A mower's lift shaft turns in two pillow blocks, one near each side wall of the hull. Each block needs a firm face to bolt to. Design that seat; 600 are needed a year.

- Datum: the centre of the block's foot, on the face where it meets the seat. The face is upright and looks to the rear.
- Foot: 38 mm wide and 15 mm thick, with two M10 × 25 flange bolts 105 mm apart, one above the other, put in from the rear.
- The hull's side wall, 3 mm steel, has its inner face 22 mm outboard of the datum. It is the only support.
- Load: 1.8 kN forward, into the seat, and 0.5 kN down.
- Room ahead of the face: 15 mm.
- Wet grass and dust reach it.

The bolts can only be reached from the rear, so the seat itself must hold the thread. With 15 mm of foot under the head, a 25 mm bolt leaves 10 mm for the seat. A 12 mm plate takes all of it, which is one full diameter of thread.

The plate is 44 mm wide, so its edge lands on the side wall 22 mm from the centre and the foot's 38 mm lie fully on it. It is 137 mm long, 16 mm beyond each bolt, and that length is also the weld. The forward load bends it about the weld: 1800 N × 22 mm over a section of 137 × 12 mm gives 12 MPa. The 3 mm side wall takes the same moment, and is the weak spot: half of it to each side of the seat, over a section of 137 × 3 mm, gives 96 MPa, which is under half of what mild steel yields at. For this the seat is welded along both its faces, with fillets of 3 mm at most, since the foot ends 3 mm from the wall.

It is S235, for easy welding to the hull, laser cut and then tapped in a jig. The threads are masked when the hull is powder coated.

The model, in CadQuery:

```python
"""Pillow seat, drawn lying flat. The block's foot meets it at z = 0; on the machine z points forward and y runs upright."""

import cadquery as cq

SIDES = (1, -1)  # the two ways along the plate from its centre
HULL_IN = 525
PILLOW_X = 503
PILLOW_BOLTS = 105
PILLOW_SEAT_T = 12

reach = HULL_IN - PILLOW_X
seat = (
    cq.Workplane("XY")
    .rect(2 * reach, PILLOW_BOLTS + 2 * 16)
    .pushPoints([(0, way * PILLOW_BOLTS / 2) for way in SIDES])
    .circle(10 / 2)
    .extrude(PILLOW_SEAT_T)
)

result = seat
```
